Between an indexing table's pinion and its disc sits a ring that must couple to the pinion, yet slip at 40 to 90 Nm and take hold again only every 120 degrees. Heights count from the underside of the plate that carries it, which has a 76 mm bore for 2 mm and 82 mm above that, under a flat ceiling at 6 mm with a 52 mm well in its middle; the pinion's crown (48 teeth, module 1, 20 degrees, thinned by 0.1 mm) waits above 6 mm and comes down to between 0 and 4.5 mm, up to 0.15 mm out of line, on a 44 mm neck, and when coupled it must leave the disc about half a millimetre to be centred. From the ceiling six sprung pins with 90 degree cone noses, cut flat where they are 3.6 mm across, press with 135 N seated and 200 N lifted by 1.2 mm, three on a 32 mm radius and three on 36 mm, alternating every 60 degrees, each in line with the middle of a crown tooth; 600 rings a year.

The sprung pins make the clutch, so the ring needs a matching 90 degree seat for each: six cones, 6 mm across. Frictionless, they let go at 6 · 200 N · 0.034 m = 41 Nm, and friction raises that well into the wanted range. With two radii, the noses find their seats only every 120 degrees.

The ring is 5.7 mm high, so it turns with 0.3 mm of play under the ceiling. Its 81.9 mm flange rests on the step, and a 75 mm hub fills the smaller bore.

The internal teeth are 4 mm high. Their spaces are 0.5 mm wider than half a pitch, which with the crown's own 0.1 mm leaves 0.6 mm for centring the disc. A 60 degree countersink at each space points the teeth, so the crown slides in rather than landing on a flat.

Above the teeth the bore opens to 52 mm, so a broach runs straight through. I turn it from 16MnCr5 and case-harden it, as seats and tooth points both slide under load.

The part in build123d (millimetres):

```python
"""Ring gear."""

from math import acos, cos, pi, radians, sin, tan
from build123d import *

EDGE = 0.5
WELL_D = 52
STATIONS = 3
MODULE = 1
TEETH = 48
PRESSURE_ANGLE = 20
STEP, PITCH_R, PITCH = 360 / STATIONS, MODULE * TEETH / 2, pi * MODULE
ENTRY = 1
INDEX_T = 6
GEAR_D, GEAR_HUB_D, GEAR_HUB_H, GEAR_TEETH_H, GEAR_PLAY = 82, 76, 2, 4, 0.3
CROWN_PLAY = 0.5  # extra width of the ring gear's spaces: the crown finds them, and the disc can still be centred
POINT_R, POINT_D, POINT_ANGLE = 23.8, 2.9, 60  # a countersink in each space points the teeth, which catch the crown from 0.6 off
DETENT_CIRCLES = (64, 72)
SEAT_D, SEAT_ANGLE = 6, 90


def circle(diameter, count, start=0):
    """Places evenly spaced on a circle."""
    angles = [radians(start + 360 * i / count) for i in range(count)]
    return [(diameter / 2 * cos(a), diameter / 2 * sin(a)) for a in angles]


DETENT_PLACES = circle(DETENT_CIRCLES[0], STATIONS) + circle(DETENT_CIRCLES[1], STATIONS, STEP / 2)
POINT_PLACES = circle(2 * POINT_R, TEETH)
DOWN = (Align.CENTER, Align.CENTER, Align.MAX)


def above(places, z=0):
    return [Pos(x, y, z) for x, y in places]


def sink(diameter, hole, angle=90):
    Cone(hole / 2, diameter / 2, (diameter - hole) / 2 / tan(radians(angle / 2)), align=DOWN, mode=Mode.SUBTRACT)


def section(profile):
    """Half section of a round piece from (diameter, z) corners."""
    with BuildSketch(Plane.XZ) as half:
        with BuildLine():
            Polyline([(d / 2, z) for d, z in profile], close=True)
        make_face()
    return half.sketch


def turned(profile, *grooves):
    with BuildPart() as piece:
        revolve(section(profile), Axis.Z)
        for groove in grooves:
            revolve(section(groove), Axis.Z, mode=Mode.SUBTRACT)
    return piece.part


def gear_outline(root_r, tip_r, thickness):
    """Involute teeth of the given thickness on the pitch circle."""
    def flank(r, side, middle):
        alpha, at_r = radians(PRESSURE_ANGLE), acos(PITCH_R * cos(radians(PRESSURE_ANGLE)) / r)
        angle = middle + side * (thickness / 2 / PITCH_R + tan(alpha) - alpha - tan(at_r) + at_r)
        return r * cos(angle), r * sin(angle)

    radii = (root_r, PITCH_R, tip_r)
    with BuildSketch() as outline:
        with BuildLine():
            for i in range(TEETH):
                middle = 2 * pi * i / TEETH
                ThreePointArc([flank(r, -1, middle) for r in radii])
                Line(flank(tip_r, -1, middle), flank(tip_r, 1, middle))
                ThreePointArc([flank(r, 1, middle) for r in radii])
                Line(flank(root_r, 1, middle), flank(root_r, -1, middle + 2 * pi / TEETH))
        make_face()
    return outline.sketch


GEAR_H, GEAR_FIT_D, GEAR_BORE = INDEX_T - GEAR_PLAY, GEAR_D - 0.1, 2 * (PITCH_R - MODULE) + 0.2
GEAR_OUTSIDE = [(GEAR_HUB_D - 1, 0), (GEAR_HUB_D - 1, GEAR_HUB_H), (GEAR_FIT_D, GEAR_HUB_H), (GEAR_FIT_D, GEAR_H)]
GEAR_INSIDE = [(WELL_D, GEAR_H), (WELL_D, GEAR_TEETH_H), (GEAR_BORE + 2 * ENTRY, GEAR_TEETH_H), (GEAR_BORE, GEAR_TEETH_H - ENTRY),
               (GEAR_BORE, EDGE), (GEAR_BORE + 2 * EDGE, 0)]


def gear_spaces():
    return gear_outline(PITCH_R - 1.25 * MODULE, PITCH_R + 1.25 * MODULE, PITCH / 2 + CROWN_PLAY)


with BuildPart() as gear:
    add(turned(GEAR_OUTSIDE + GEAR_INSIDE))
    extrude(gear_spaces(), GEAR_H, dir=(0, 0, 1), mode=Mode.SUBTRACT)
    with Locations(above(POINT_PLACES, GEAR_TEETH_H)):
        sink(POINT_D, 0, POINT_ANGLE)
    with Locations(above(DETENT_PLACES, GEAR_H)):
        sink(SEAT_D, 0, SEAT_ANGLE)

result = gear.part
```
